This is the shaft of a 3,000 rpm servomotor, 8,000 a year. Distances run rearward from the mounting face, where the shaft end's shoulder lies.

In front: 14 k6 x 30 mm, a 5 x 5 x 20 mm key and an M5 centre thread, 12.5 mm deep.

Behind:
- 3 to 8 mm: rubber lip seal for a 20 mm shaft
- 10.5 to 24.5 mm: ball bearing, 20 mm bore, pushed on from the front and held by a 1.2 mm circlip
- 36 to 84 mm: rotor pack and two rings, 22 mm bore, with 3.9 mm key tabs, pushed on from the rear
- 93 to 104 mm: ball bearing, 15 mm bore
- 108 to 124 mm: resolver rotor, 9.52 mm bore, held by a washer and an M8 x 1 nut, 6 mm together

Loads are 500 N across the middle of the shaft end, 50 N along it and 8 N m peak. Coolant and grit reach the seal.

Everything slides on from one end or the other, so the diameters step down both ways from a 26 mm collar between front bearing and rotor. I turn the shaft from 42CrMo4, mill the keyways, harden the seal's track and grind the seats between centres.

The output keyway is the weakest section. It leaves a circle of 11 mm, where 500 N × 11 mm gives 42 MPa in bending and 8 N m gives 31 MPa in torsion. Together that is 68 MPa, low for this steel. A rounded relief at the shaft end's shoulder avoids a sharp corner.

The seal's track is 19.9 mm, so the 20 mm bearing passes without scoring it. Its front edge is bevelled for the lip. Reliefs 0.2 mm deep at the seats' shoulders let the grinding wheel run out. A 4 mm keyway, 1.4 mm deep, clocks the rotor pack. The tail ends at 131 mm, 1 mm past the nut.

CAD program (build123d, mm):

```python
"""Shaft. z = 0 is the shoulder of the shaft end, level with the mounting face. z runs forward, toward the shaft end, so distances rearward of the face are negative here."""

import math
from build123d import *

END_D, END_L = 14, 30
KEY_B, KEY_L, KEY_SUNK, KEY_STATION = 5, 20, 3, 14  # DIN 6885 A
KEYWAY_B = KEY_B - 0.02  # P9
END_THREAD, END_THREAD_L, END_CENTRE_D = 5, 12.5, 6.7  # thread length as in DIN 332 D, whose centre for M5 is wider, 8.1
PITCH = {3: 0.5, 4: 0.7, 5: 0.8}
FRONT_BORE = 20
FRONT_W = 14
REAR_BORE = 15
BEARING_FIT = 0.01  # k6 on the shaft, at the bearings and the shaft end
FRONT_BEARING, REAR_BEARING = -10.5, -93  # stations of their front faces
FRONT_SHOULDER = FRONT_BEARING - FRONT_W
TRACK_D = FRONT_BORE - 0.1  # within h11 for the seal, and the bearing passes without touching it
SHAFT_CLIP_GROOVE = 19
SHAFT_CLIP_SLOT = 1.3
SHEET, SHEETS, STACK_FRONT = 0.5, 80, -40
STACK_L = SHEET * SHEETS
STACK_REAR = STACK_FRONT - STACK_L
PACK_D = 22
COLLAR_D = 26
NECK_D = 19
PACK_KEY_B = 4
PACK_KEY_DEPTH = 1.4
RING_T = 4
PACK_SHOULDER, PACK_END = STACK_FRONT + RING_T, STACK_REAR - RING_T - 1
RELIEF_W, RELIEF_DEPTH, END_RELIEF_R = 1.3, 0.2, 1  # run-outs for the grinding wheel
RESOLVER_BORE = 9.52
RESOLVER_L = 16
RESOLVER_FRONT = -108
RESOLVER_REAR = RESOLVER_FRONT - RESOLVER_L
TAIL_THREAD = 8
TAIL_END = -131
TAIL_CENTRE_D = 3
TAIL_SHOULDER, TAIL_RELIEF_D, TAIL_RELIEF_W = RESOLVER_REAR + 0.5, 6.5, 1.5


def slope(degrees):
    return math.tan(math.radians(degrees))


def outline(points, plane=Plane.XY):
    """A closed outline; a third number rounds that corner."""
    with BuildSketch(plane) as sketch:
        Polygon(*[point[:2] for point in points], align=None)
        for x, y, *radius in points:
            if radius:
                fillet(sketch.vertices().sort_by_distance((x, y, 0))[0], radius[0])
    return sketch.sketch


def half_section(points):
    """Radius and height, to be revolved about z."""
    return outline(points, Plane.XZ)


def band(inner, outer, z0, z1):
    return half_section([(inner, z0), (outer, z0), (outer, z1), (inner, z1)])


def drill_depth(thread, length):
    return length + 3 * PITCH[thread]


def tapped_hole(thread, length):
    """A blind thread that runs down from z = 0, with the tap drill's point under it."""
    core, depth = (thread - PITCH[thread]) / 2, drill_depth(thread, length)
    with BuildPart() as hole:
        revolve(half_section([(0, 0), (thread / 2, 0), (thread / 2, -length), (core, -length), (core, -depth), (0, -depth - core / slope(59))]), Axis.Z)
    return hole.part


END_SEAT = (END_D + BEARING_FIT, END_L, 0)
SEAL_TRACK = (TRACK_D, 0, FRONT_BEARING + SHAFT_CLIP_SLOT)
FRONT_SEAT = (FRONT_BORE + BEARING_FIT, FRONT_BEARING, FRONT_SHOULDER)
PACK_SEAT = (PACK_D, PACK_SHOULDER, PACK_END)
NECK = (NECK_D, PACK_END, REAR_BEARING)
REAR_SEAT = (REAR_BORE + BEARING_FIT, REAR_BEARING, RESOLVER_FRONT)
RESOLVER_SEAT = (RESOLVER_BORE - 0.02, RESOLVER_FRONT, TAIL_SHOULDER)
TAIL = (TAIL_THREAD, TAIL_SHOULDER, TAIL_END)
SEAL_NOSE, SEAL_NOSE_L = 0.6, 1.5


def shaft_contours(stock=0.0):
    """From the tip and from the tail up to the collar, with grinding stock on the seats."""
    front, rear = [], []
    for (d, start, end), bevel, length in ((END_SEAT, 0.6, 0.6), (SEAL_TRACK, SEAL_NOSE, SEAL_NOSE_L)):
        front += [(d / 2 - bevel, start), (d / 2 + stock, start - length * (1 + stock / bevel)), (d / 2 + stock, end)]
    front += [(FRONT_SEAT[0] / 2 + stock, station) for station in FRONT_SEAT[1:]]
    front += [(COLLAR_D / 2 - 0.3, FRONT_SHOULDER), (COLLAR_D / 2, FRONT_SHOULDER - 0.3)]
    for (d, end, start), bevel, left in ((TAIL, 0.7, 0), (RESOLVER_SEAT, 0.25, stock), (REAR_SEAT, 0.5, stock), (NECK, 0.3, 0), (PACK_SEAT, 0.6, stock)):
        rear += [(d / 2 - bevel, start), (d / 2 + left, start + bevel + left), (d / 2 + left, end)]
    rear += [(COLLAR_D / 2 - 0.3, PACK_SHOULDER), (COLLAR_D / 2, PACK_SHOULDER + 0.3)]
    return front, rear


FRONT_GROOVES = [(SHAFT_CLIP_GROOVE / 2, FRONT_BEARING, FRONT_BEARING + SHAFT_CLIP_SLOT), (FRONT_BORE / 2 - RELIEF_DEPTH, FRONT_SHOULDER, FRONT_SHOULDER + RELIEF_W)]
REAR_GROOVES = [(d / 2 - RELIEF_DEPTH, shoulder, shoulder - RELIEF_W) for d, shoulder, _ in (RESOLVER_SEAT, REAR_SEAT, PACK_SEAT)]
TAIL_GROOVE = (TAIL_RELIEF_D / 2, TAIL_SHOULDER, TAIL_SHOULDER - TAIL_RELIEF_W)
PACK_KEYWAY = (STACK_FRONT + 0.5, PACK_END - 1)  # stations of the cutter's middle

front, rear = shaft_contours()
relief = END_D / 2 - RELIEF_DEPTH
with BuildPart() as shaft:
    revolve(half_section([(0, END_L), *front, *rear[::-1], (0, TAIL_END)]), Axis.Z)
    for groove in (*FRONT_GROOVES, *REAR_GROOVES, TAIL_GROOVE):
        revolve(band(COLLAR_D, *groove), Axis.Z, mode=Mode.SUBTRACT)
    with Locations((0, 0, END_RELIEF_R)):  # a round root at the shaft end's shoulder
        Cylinder(relief + END_RELIEF_R, 2 * END_RELIEF_R)
        Torus(relief + END_RELIEF_R, END_RELIEF_R, mode=Mode.SUBTRACT)
    revolve(band(END_SEAT[0] / 2, END_D, END_RELIEF_R, 3 * END_RELIEF_R), Axis.Z, mode=Mode.SUBTRACT)
    with Locations((0, 0, END_L)):
        add(tapped_hole(END_THREAD, END_THREAD_L), mode=Mode.SUBTRACT)
    for d, z, way in ((END_CENTRE_D, END_L, -1), (TAIL_CENTRE_D, TAIL_END, 1)):
        revolve(half_section([(0, z), (d / 2, z), (0, z + way * d / 2 / slope(30))]), Axis.Z, mode=Mode.SUBTRACT)
    with BuildSketch(Plane.XZ.offset(KEY_SUNK - END_D / 2)):
        with Locations((0, KEY_STATION)):
            SlotOverall(KEY_L, KEYWAY_B, rotation=90)
    extrude(amount=-KEY_B, mode=Mode.SUBTRACT)
    with BuildSketch(Plane.XZ.offset(PACK_KEY_DEPTH - PACK_D / 2)):  # for the rotor pack's tabs
        with Locations((0, sum(PACK_KEYWAY) / 2)):
            SlotCenterToCenter(PACK_KEYWAY[0] - PACK_KEYWAY[1], PACK_KEY_B, rotation=90)
    extrude(amount=-PACK_KEY_B, mode=Mode.SUBTRACT)

result = shaft.part
```
